- Floor of a spraying drone's front bay. It ties two arm stubs to two rails and carries equipment above and below.
- Datum: craft centreline, y rearward.
- Rails at x ±148: M4 at ±14 from each axis, y -206, -166; 4 mm pins at y -186.
- Stubs end at (±292, -386) and point 38° forward of the cross axis. M4 at 140 and 186 mm back from the end, 4 mm pins at 163 mm, all ±14 from the axis.
- M4: end plate (±30, -360); post (0, -174); pump plate (±40 and ±105, -245.1); camera (±43, -336).
- M3 board posts: (±60, -215) and (±60, -259). Two 25 mm grommets: (±30, -182).
- Room: cover at y -378, x ±230 near y -285 and x ±170 behind y -216; tank from y -155.
- Each stub pulls outward along its axis with 2.9 kN at peak thrust.
- Spray from below. 2,400 a year.

The pull of the stubs lies in the plane of this part, so a flat sheet carries it well. I laser-cut it from 6061-T6, 1.9 mm thick, and anodise it.

Two pins locate each stub. If they took the whole 2.9 kN, each would press on the hole's edge with 1,430 N / (4 x 1.9 mm) = 188 MPa. The four M4 screws of each stub share that load by friction, so this is the worst case.

The pins' holes are drilled to 4 mm in a jig, because they set the arm's direction. Screw holes are cut with clearance, 4.5 mm for M4 and 3.4 mm for M3, so the pins do the locating.

The outline is 214 mm long. It widens to about 400 mm over the stubs' screws, then narrows to 336 mm, flush with the rails' outer faces, and stays inside the cover.

The model, in CadQuery:

```python
"""Lower front deck."""

import cadquery as cq

SIDES = (-1, 1)
CLEAR = {3: 3.4, 4: 4.5}
DOWEL_D = 4
BEAM = 40
RAIL_X = 148
RAIL_OUT = RAIL_X + BEAM / 2
SCREW_ROW = 14  # screw rows each side of a beam's middle
RAIL_SCREWS = (-206, -166)
STUB_END = (292, -386)
STUB_HEADING = -38
STUB_SCREWS = (-186, -140)
DECK = 1.9
DECK_POST = (0, -174)  # against the upper decks' buckling
DECK_PLAN = [(95, -372, 20), (125, -365, 20), (177, -322, 5), (202, -290, 5), (RAIL_OUT, -236, 40), (RAIL_OUT, -158, 4)]
GROMMET_HOLE = 25
GROMMET_AT = (30, -182)
SHEET = 1.9
BULKHEAD_SCREW = (15, 12.5)
END_PLATE_Y = -374
END_PLATE_SCREW = (30, 14)
PUMP_PLATE_Y = -232
PUMP_PLATE_SCREWS = (-105, -40, 40, 105)
CAMERA_Y = -336
CAMERA_SCREW = 43
HUB_BOARD_Y = -237
HUB_HOLES = (60, 22)


def both_sides(half):
    return [*half, *[(-c[0], *c[1:]) for c in reversed(half)]]


def stub_point(side, along, across):
    x, y = STUB_END
    place = cq.Location((side * x, y, 0), (0, 0, 1), 90 - side * (90 - STUB_HEADING))
    return (place * cq.Location((along, across, 0))).toTuple()[0][:2]


def deck_screws():
    """Where a deck is screwed to the rails, the stubs, the post and the end plate."""
    x, reach = END_PLATE_SCREW
    rails = [(side * RAIL_X + s * SCREW_ROW, y) for side in SIDES for y in RAIL_SCREWS for s in SIDES]
    stubs = [stub_point(side, at, s * SCREW_ROW) for side in SIDES for at in STUB_SCREWS for s in SIDES]
    return rails + stubs + [DECK_POST] + [(s * x, END_PLATE_Y + reach) for s in SIDES]


def deck_dowels():
    """Two pins between the screws of each rail and stub locate it and carry the arm's moment."""
    rails = [(side * RAIL_X + s * SCREW_ROW, sum(RAIL_SCREWS) / 2) for side in SIDES for s in SIDES]
    return rails + [stub_point(side, sum(STUB_SCREWS) / 2, s * SCREW_ROW) for side in SIDES for s in SIDES]


BOARD_POSTS = [(s * HUB_HOLES[0], HUB_BOARD_Y + t * HUB_HOLES[1]) for s in SIDES for t in SIDES]
HANGER_SCREWS = [(x, PUMP_PLATE_Y + SHEET - BULKHEAD_SCREW[0]) for x in PUMP_PLATE_SCREWS] + [(s * CAMERA_SCREW, CAMERA_Y) for s in SIDES]

corners = both_sides(DECK_PLAN)
deck = cq.Workplane("XY").polyline([(x, y) for x, y, _ in corners]).close().extrude(DECK)
for x, y, r in corners:
    deck = deck.edges(cq.selectors.NearestToPointSelector((x, y, DECK / 2))).fillet(r)

holes = [
    (CLEAR[4], deck_screws()),
    (DOWEL_D, deck_dowels()),
    (CLEAR[3], BOARD_POSTS),
    (CLEAR[4], HANGER_SCREWS),
    (GROMMET_HOLE, both_sides([GROMMET_AT])),
]
for d, places in holes:
    deck = deck.cut(cq.Workplane("XY").pushPoints(places).circle(d / 2).extrude(DECK))

result = deck
```
